Fat from a bank of hot rollers has to be caught, carried to the sink and washed off every night. At least 1 litre, please, and no tools.

The tray slides on a flat deck between two walls 455 mm apart, and stops against a rear wall. Measure from the deck's surface and forward from that wall. The deck stays flat for 312 mm. Seven roller axes lie 49 mm up, the last 36.4 mm and the first 265 mm from the wall; the rollers are 25 mm across. Their bushings, 37 mm across, stand 8 mm in from each side wall.

The operator pulls the tray out forwards with one hand, so the grip must be reachable from the front and have no raw edge. Fat is hot and salty. Volume is 3,000 a year.

Salt and nightly washing call for stainless 304. At 0.5 mm it stays light, and hems stiffen the rims. The blank is laser cut, deburred, hemmed, folded, welded at the corners, ground smooth there and passivated.

The pan is 446 by 230.5 mm and 17 mm high, about 1.7 litres to the brim. Over its hems it is 449 mm wide, which leaves 3 mm a side in the 455 mm deck.

The front wall rises to 25 mm and turns into a 38 mm lip, which is both handle and drain. It ends 270 mm from the rear wall, 5 mm past the first roller's axis, and slopes back into the pan at 4°. Fingers have about 25 mm under it, and the roller clears it by nearly 9 mm.

The front wall and the lip run the pan's full 446 mm. The first roller is bare for 439 mm, and even with the tray pushed against one side wall, the lip reaches 0.5 mm past the roller's far end.

That takes a low front wall. At 29 mm, the lip's edge would stand 1.6 mm above the underside of the bushings, and the lip would have to be narrower: tapered to 354 mm, it would be about 360 mm wide under the roller, and fat from some 40 mm at each end would land on the deck. At 25 mm, the edge stands 28.1 mm high and passes 2.4 mm under the bushings.

Left plain, the sides of the lip and the ends of the front wall above the pan's rim would be raw 0.5 mm sheet at the grip, so they are hemmed like the front edge. The hems stop a millimetre or two short of one another; weld beads close these gaps and are ground smooth. The blank is deburred first, because fingertips pull against the cut edge turned under the lip.

The part in CadQuery (millimetres):

```python
"""Drip tray. A folded pan, welded at the corners and hemmed on its side and rear rims, round the lip and on the ends of the front wall. The lip is its handle, reaches under the first roller and drains into the pan.
The origin lies on the deck under the middle of the pan, 116.75 mm forward of the rear wall; the front is toward -y."""

from math import cos, radians, sin, tan
import cadquery as cq

THIN = 0.5
SEAM = 0.2
TRAY_W, TRAY_D, TRAY_H, PAN_H = 449, 270, 25, 17
TRAY_LIP, LIP_SLOPE = 38, 4
PAN_W, PAN_D = TRAY_W - 6 * THIN, TRAY_D - TRAY_LIP - 3 * THIN
HEM = 6


def folded(length, span, t):
    """A floor along x with both long sides bent up to an inside radius t."""
    centered = (True, True, False)
    outside = cq.Workplane("XY").box(length, span, HEM, centered=centered).edges("|X and <Z").fillet(2 * t)
    inside = (
        cq.Workplane("XY", origin=(0, 0, t))
        .box(length, span - 2 * t, HEM, centered=centered)
        .edges("|X and <Z")
        .fillet(t)
    )
    return outside.cut(inside)


def hem(plane, length, t):
    """An open hem. The sheet runs along the plane's x, on the left of it, to the fold at its origin, and comes back on the left."""
    return (
        cq.Workplane(plane)
        .moveTo(-HEM, 0)
        .lineTo(-2 * t, 0)
        .threePointArc((0, 2 * t), (-2 * t, 4 * t))
        .lineTo(-HEM, 4 * t)
        .lineTo(-HEM, 3 * t)
        .lineTo(-2 * t, 3 * t)
        .threePointArc((-t, 2 * t), (-2 * t, t))
        .lineTo(-HEM, t)
        .close()
        .extrude(length / 2, both=True)
    )


w, d, bend = PAN_W / 2, PAN_D / 2, 2 * THIN
flat = w - 2 * bend  # from here the hems carry the lip and the top of the front wall out to w
slope = radians(LIP_SLOPE)
edge = cq.Vector(0, -d - TRAY_LIP, TRAY_H + TRAY_LIP * tan(slope))
top = edge + cq.Vector(0, sin(slope), cos(slope)) * THIN
corner_z = TRAY_H + THIN / cos(slope) - THIN * tan(slope)

# Lip and front wall, bent from one sheet
lip = (
    cq.Workplane("YZ")
    .polyline([
        (edge.y, edge.z),
        (-d, TRAY_H),
        (-d, bend),
        (-d + THIN, bend),
        (-d + THIN, corner_z),
        (top.y, top.z),
    ])
    .close()
    .extrude(w, both=True)
    .edges(cq.selectors.NearestToPointSelector((0, -d, TRAY_H)))
    .fillet(THIN)
    .edges(cq.selectors.NearestToPointSelector((0, -d + THIN, corner_z)))
    .fillet(2 * THIN)
)
outline = (
    cq.Workplane("XY")
    .polyline([
        (flat, 0),
        (-flat, 0),
        (-flat, edge.y + 2 * bend),
        (flat, edge.y + 2 * bend),
    ])
    .close()
    .extrude(2 * TRAY_H)
)
lip_end = cq.Plane(origin=top, xDir=(0, -cos(slope), sin(slope)), normal=(1, 0, 0))
tray = lip.intersect(outline).union(hem(lip_end, PAN_W - 2 * bend, THIN))

# Hems on the sides of the lip and on the ends of the front wall above the pan's rim; the weld beads between them are not drawn
for side in (-1, 1):
    lip_side = cq.Plane(
        origin=lip_end.toWorldCoords((-(TRAY_LIP - bend) / 2, 0, side * w)),
        xDir=(side, 0, 0),
        normal=(0, side * cos(slope), -side * sin(slope)),
    )
    wall_end = cq.Plane(
        origin=(side * w, -d + THIN, (PAN_H + TRAY_H - bend) / 2),
        xDir=(side, 0, 0),
        normal=(0, 0, -side),
    )
    tray = tray.union(hem(lip_side, TRAY_LIP - 3 * bend, THIN))
    tray = tray.union(hem(wall_end, TRAY_H - PAN_H - bend, THIN))

# Floor and walls of the pan
tray = tray.union(folded(PAN_W - 2 * bend, PAN_D, THIN))
tray = tray.union(folded(PAN_D - 2 * bend, PAN_W, THIN).rotate((0, 0, 0), (0, 0, 1), 90))
walls = cq.Workplane("XY", origin=(0, 0, bend))
tray = tray.union(
    walls.rarray(1, PAN_D - THIN, 1, 2).rect(PAN_W, THIN).extrude(PAN_H - 2 * bend)
)
tray = tray.union(
    walls.rarray(PAN_W - THIN, 1, 2, 1)
    .rect(THIN, PAN_D - 2 * (THIN + SEAM))
    .extrude(PAN_H - 2 * bend)
)

for turn, reach, length in ((0, d, PAN_W), (90, w, PAN_D), (-90, w, PAN_D)):
    rim = cq.Plane(origin=(0, reach - THIN, PAN_H), xDir=(0, 0, 1), normal=(-1, 0, 0))
    tray = tray.union(hem(rim, length - 2 * bend, THIN).rotate((0, 0, 0), (0, 0, 1), turn))

result = tray
```
